At the heel of a pallet truck's fork, an upright rib must pass its load sideways into the fork's outer side plate. Take x inward from that side plate's inner face, y forward from its rear end, and z from the floor. The side plate is 12.7 mm thick and stands from z 41 to 76. The rib is 9.5 mm thick, covers x 25.4 to 34.9 and y −6 to 54, and its foot is at z 85.2. From y 54 on, the fork's thin top sheet has its underside at the same height. A lever's pin, 26 mm above the rib's foot, pushes the rib along the fork with up to 26 kN. Beyond x 40, a crank and its pin move. All joints are welded; 600 pieces a year.

Without a solid tie, the rib's push would have to cross 25 mm to the side plate through the thin top sheet and bend it. A block fills the space instead.

It is a length of flat bar in S355, 34.9 x 44.5 mm, sawn to 106 mm, with no other work. Its width reaches from the side plate to the rib's far face, so the rib stands wholly on steel, and the crank's pin keeps 5 mm of room.

The 44.5 mm height runs from the rib's foot down to the side plate's lower edge, so the two can be welded over the plate's full height. The length covers the rib's whole foot and goes on 46 mm under the top sheet, which ties that in too. The push crosses to the side plate through the block's upright section, where 26,000 / (106 x 44.5) is only 5.5 MPa of shear. It acts 30 mm out from the plate and 48 mm above the block's middle, which adds 9 MPa of bending and, if the block alone takes it, 23 MPa of shear from twisting. That is little for S355.

CAD program (build123d, mm):

```python
"""Heel block. Ties the outer rib to the fork's outer side plate, so that the thin top carries no cross bending.

Here x runs outward from the rib's far face to the side plate, y has the side plate's rear end at FORK_HEEL, and z is from the floor.
"""

from math import acos, sin, tan
from build123d import *

T5 = 4.76
FORK_TOP = 90
FORK_HEEL = 160
FORK_FACE = 230
HEEL_W = 34.925
HEEL_H = 44.45


def outline(corners):
    """A face from its corners (x, y) or (x, y, radius)."""
    points, ends = [Vector(*c[:2]) for c in corners], []
    for k, (corner, p) in enumerate(zip(corners, points)):
        a, b = (points[k - 1] - p).normalized(), (points[(k + 1) % len(points)] - p).normalized()
        r, half = corner[2] if len(corner) > 2 else 0, acos(max(-1, min(1, a.dot(b)))) / 2
        ends.append((p + a * (r / tan(half)), p + (a + b).normalized() * (r / sin(half) - r), p + b * (r / tan(half))) if r else (p, None, p))
    edges = []
    for (first, mid, last), following in zip(ends, ends[1:] + ends[:1]):
        if mid is not None:
            edges.append(Edge.make_three_point_arc(first, mid, last))
        if (following[0] - last).length > 1e-6:
            edges.append(Edge.make_line(last, following[0]))
    return Face(Wire(edges))


def oblong(x0, x1, y0, y1, r=0):
    return outline([(x0, y0, r), (x1, y0, r), (x1, y1, r), (x0, y1, r)])


def pad(plane, face, start, end, mode=Mode.ADD):
    """Extrudes a sketch on a plane, from one height above it to another."""
    extrude(plane.offset(start) * face, amount=end - start, dir=plane.z_dir, mode=mode)


TOP = Plane.XY

with BuildPart() as block:
    pad(TOP, oblong(0, HEEL_W, FORK_HEEL - 6, FORK_FACE + 30), FORK_TOP - T5 - HEEL_H, FORK_TOP - T5)

result = block.part
```
